This is the upper deck of a small six-rotor aircraft: it ties six arms together and carries the battery and payload, 1.2 kg in all. From the deck's centre the arms lie at 30 degrees to the tail axis and every 60 degrees on. Each offers four M2.5 threaded seats, two at 86 mm out and 8.5 mm either side of its line, and two at 106 mm and 11.5 mm. A strap 16 mm wide and 1.2 mm thick must hold packs of different widths, up to 65 mm. At the tail a cable passes down through the deck with its plug, 5 x 9 mm in section, and the electronics below need air. Full thrust makes the load weigh 23 N, and a hard landing puts 104 N into one arm's seats in the deck's plane.

Flat, stiff and cut with many openings, this deck suits 1.6 mm circuit-board laminate, routed to shape by a board maker without a tool of its own. Six lobes reach to radius 111 over the arms and hold 24 screw holes of 2.9 mm.

Between the lobes lie six D-shaped vents, from 48.5 to 65 mm out. They let air through, and the one at the tail passes the cable's plug. The ribs between vents are still 21 mm wide, so 104 N gives about 3 MPa there.

Eight slots of 21 x 4.5 mm take the strap. They stand in rows 19.5 and 35 mm to each side of the centre, so the strap can span 34.5, 50 or 65.5 mm between slot edges, whichever suits the pack. The slots' corners are rounded with 1.5 mm.

CAD program (build123d, mm):

```python
"""Top plate."""

import math
from build123d import *

ARM_ANGLES = (180, 240, 300, 0, 60, 120)
TAIL_ANGLE = 30
DRAFT = 1
INNER_SCREWS, OUTER_SCREWS = (86, 8.5), (106, 11.5)
M25_CLEAR = 2.9
PLATE_T, LOBE_RADIUS, LOBE_HALF, LOBE_FLARE, HOLLOW_AT, HOLLOW_RADIUS = 1.6, 111, 15.5, 6, 79.5, 22
VENT_INNER, VENT_OUTER, VENT_HALVES, VENT_CORNERS = 48.5, 65, (11, 28), (14, 4)
STRAP_SLOT, STRAP_SLOTS = (21, 4.5), ((19.5, 20.5), (35, 17))
SIDES = (1, -1)


def polar(radius, angle):
    return radius * math.cos(math.radians(angle)), radius * math.sin(math.radians(angle))


def turned(point, angle):
    """A point turned about z."""
    c, s = polar(1, angle)
    return (point[0] * c - point[1] * s, point[0] * s + point[1] * c, *point[2:])


def lean(height, angle=DRAFT):
    return height * math.tan(math.radians(angle))


def rounded(corners, radii):
    """A polygon with a radius at each corner."""
    radii = radii if isinstance(radii, (list, tuple)) else [radii] * len(corners)
    face = Face(Wire.make_polygon(corners))
    for corner, radius in zip(corners, radii):
        if radius:
            face = face.fillet_2d(radius, [face.vertices().sort_by_distance((*corner, 0))[0]])
    return face if face.normal_at().Z > 0 else -face


TOP_HOLES = [(x, s * y) for x, y in (INNER_SCREWS, OUTER_SCREWS) for s in SIDES]
LOBES = [angle - TAIL_ANGLE for angle in ARM_ANGLES]


def plate_outline():
    c, s = polar(1, 30)
    run = (LOBE_RADIUS * c + LOBE_HALF * s - HOLLOW_AT) / (c - lean(s, LOBE_FLARE))
    neck = (LOBE_RADIUS - run, LOBE_HALF + lean(run, LOBE_FLARE))
    lobe = [(neck[0], -neck[1]), (LOBE_RADIUS, -LOBE_HALF), (LOBE_RADIUS, LOBE_HALF), neck]
    return rounded([turned(p, angle) for angle in LOBES for p in lobe], [HOLLOW_RADIUS, 1, 1, HOLLOW_RADIUS] * 6)


def plate_holes(holes):
    return [turned(hole, angle) for angle in LOBES for hole in holes]


with BuildPart() as plate:
    with BuildSketch():
        add(plate_outline())
        inner, outer = VENT_HALVES
        vent = rounded([(VENT_INNER, inner), (VENT_INNER, -inner), (VENT_OUTER, -outer), (VENT_OUTER, outer)], [r for r in VENT_CORNERS for _ in SIDES])
        with PolarLocations(0, 6):
            add(vent, mode=Mode.SUBTRACT)
        with Locations(*[(a * x, b * y) for x, y in STRAP_SLOTS for a in SIDES for b in SIDES]):
            RectangleRounded(*STRAP_SLOT, 1.5, rotation=90, mode=Mode.SUBTRACT)
        with Locations(*plate_holes(TOP_HOLES)):
            Circle(M25_CLEAR / 2, mode=Mode.SUBTRACT)
    extrude(amount=PLATE_T)

result = plate.part
```
